- Job: holds a pleated filter and a mesh under the lid of a robot vacuum's dust bin. The owner takes both out for cleaning, without tools.
- Datum: floor under the robot's middle; x left, y rearward, z up, mm.
- Lid recess: x ±97.85, front y 64.75, rear arc of radius 167.35 about y −12, notch x ±19.65 behind y 131.85. Its edge is at z 55; a seal covers the seam there.
- Lid bosses: end at z 56.8, at (±80, 75) and (±72, 116), cored for 2.2 × 6.5 tapping screws.
- Filter: 120 × 44, centred at y 100, top at z 53.6, on a 2 mm foam ring. Its pleats run fore and aft, 5.8 deep at a pitch of 5.9, in paper 0.3 thick.
- Mesh frame: 119.7 × 43.7, same centre, z 42.8 to 46.6. At z 44.6 it has two rear tongues, 10 wide at x ±40, and a front barb, 6 wide, that reaches y 77.3.
- Air flows upward at 1,500 Pa suction; dust, rinsing.
- 100,000 a year.

The frame is an ABS plate with a fence hanging below it. The plate is 1.8 thick, so it lies flush with the lid's edge and one seal covers the seam. It follows the recess with 0.15 all round.

The fence surrounds filter and mesh down to z 42.8. At the filter's top it is 120.03 × 44.03 inside, which leaves a 120 × 44 filter only 0.015 a side, so that filter can jam. The filter's designer is therefore asked for 119.4 × 43.4: this has 0.3 a side and still laps the rim round the opening by at least 1.9. The fence can't grow instead: 0.3 wider all round, it would give the mesh 1.1 of play fore and aft, and the barb, which stands out 0.85, could slip from its window.

Above the filter the plate opens over 115 × 39, less three 2 mm bars that tie the long sides together. That leaves about 4,250 mm² for air. The bars run along the pleats, over their valleys, so they don't hold them against the suction. Each pleat bears it alone, as a folded beam over 40.4: 0.0015 × 5.9 × 40.4² / 8 = 1.8 N·mm on a section modulus of about 3 mm³, or 0.6 MPa, which is little for filter paper. The rim left round the opening seats the foam, which the filter squeezes by 0.6.

The mesh hooks into two rear windows and clicks into one in front. Two slits free a finger 10 wide round the front window. The barb bends it about 0.6 at 9 from its root, a strain of 1.5 × 1.8 × 0.6 / 9² = 2 %; its life needs testing.

Notches 18 wide in both ends of the fence let finger and thumb take the filter. Two slides form the windows.

The part in CadQuery (millimetres):

```python
"""Filter frame."""

import math
import cadquery as cq

THIN = 1.8
DRAFT, DEEP = 1, 0.6                    # degrees, on low and on tall walls
REAR_R, REAR_Y = 169.5, -12             # radius and centre of the arc in which bin and lid end at the rear
SCREW_HOLE = 2.4
BIN_X = 100
BIN_Y = 62.6
BIN_TOP = 55
FILTER, FILTER_Z, FILTER_TOP, FRAME_SCREWS = (-60, 60, 78, 122), 44.6, 53.6, [(80, 75), (72, 116)]  # FILTER is the room in the fence; the filter itself is to be 0.3 smaller all round
FENCE_Z, MESH_TONGUES = 42.8, (-40, 40)
POCKET_X = 17.5
POCKET_Y = 134
SIDES = (1, -1)
GAP = 2.3                               # from the outline of the bin to the frame

top = BIN_TOP + THIN
length, width = FILTER[1] - FILTER[0], FILTER[3] - FILTER[2]
middle = (FILTER[2] + FILTER[3]) / 2


def rounded(more, r):
    """The plan of the filter's room, grown by more, with corners of radius r."""
    return cq.Sketch().rect(length + 2 * more, width + 2 * more).vertices().fillet(r).reset()


# Plate, with the rear arc and the pocket
plate = (
    cq.Workplane("XY", origin=(0, REAR_Y, BIN_TOP))
    .circle(REAR_R - GAP)
    .extrude(THIN)
    .intersect(
        cq.Workplane("XY", origin=(0, BIN_Y + GAP, BIN_TOP))
        .box(2 * (BIN_X - GAP), 100, THIN, centered=(True, False, False))
    )
    .cut(
        cq.Workplane("XY", origin=(0, POCKET_Y - GAP, BIN_TOP))
        .box(2 * (POCKET_X + GAP), 50, THIN, centered=(True, False, False))
    )
    .edges("|Z")
    .fillet(3)
)

# A wall round the filter, drafted on both faces
height = BIN_TOP - FENCE_Z
growth = height * math.tan(math.radians(DEEP))
room = (
    cq.Workplane("XY", origin=(0, middle, FENCE_Z))
    .placeSketch(rounded(growth, 2 + growth))
    .extrude(height, taper=DEEP)
)
fence = (
    cq.Workplane(cq.Plane(origin=(0, middle, BIN_TOP), xDir=(1, 0, 0), normal=(0, 0, -1)))
    .placeSketch(rounded(THIN, 2 + THIN))
    .extrude(height, taper=DEEP)
    .cut(room)
)

# In the fence: one window in the springy finger in front, for the mesh's barb, and two behind, for its tongues
front = (
    cq.Workplane("XY", origin=(0, FILTER[2] - 1, FILTER_Z))
    .box(6.6, 4, 1.8, centered=(True, True, False))
)
rear = (
    cq.Workplane("XY", origin=(0, FILTER[3] + 1, FILTER_Z))
    .pushPoints([(x, 0) for x in MESH_TONGUES])
    .box(10.6, 4, 1.8, centered=(True, True, False))
)

# Slots beside the springy finger
slots = (
    cq.Workplane("XY", origin=(0, FILTER[2] - 1, FENCE_Z))
    .pushPoints([(side * 5.9, 0) for side in SIDES])
    .rect(1.8, 4)
    .extrude(FILTER_TOP - FENCE_Z, taper=DRAFT)
)

# here finger and thumb take the filter
grips = (
    cq.Workplane("XY", origin=(0, middle, FENCE_Z))
    .pushPoints([(side * (FILTER[1] + 1), 0) for side in SIDES])
    .rect(4, 18)
    .extrude(FILTER_TOP - 2 - FENCE_Z, taper=DRAFT)
)

# Opening over the filter, with three bars left in it
bars = [(x, 0) for x in (-30, 0, 30)]
opening = (
    cq.Workplane("XY", origin=(0, middle, BIN_TOP))
    .placeSketch(rounded(-2.5, 1).push(bars).rect(2, width, mode="s").reset())
    .extrude(THIN)
)

screws = (
    cq.Workplane("XY", origin=(0, 0, BIN_TOP))
    .pushPoints([(side * x, y) for x, y in FRAME_SCREWS for side in SIDES])
    .circle(SCREW_HOLE / 2)
    .extrude(THIN)
)

result = (
    plate.union(fence)
    .cut(front)
    .cut(rear)
    .cut(slots)
    .cut(grips)
    .cut(opening)
    .cut(screws)
)
```
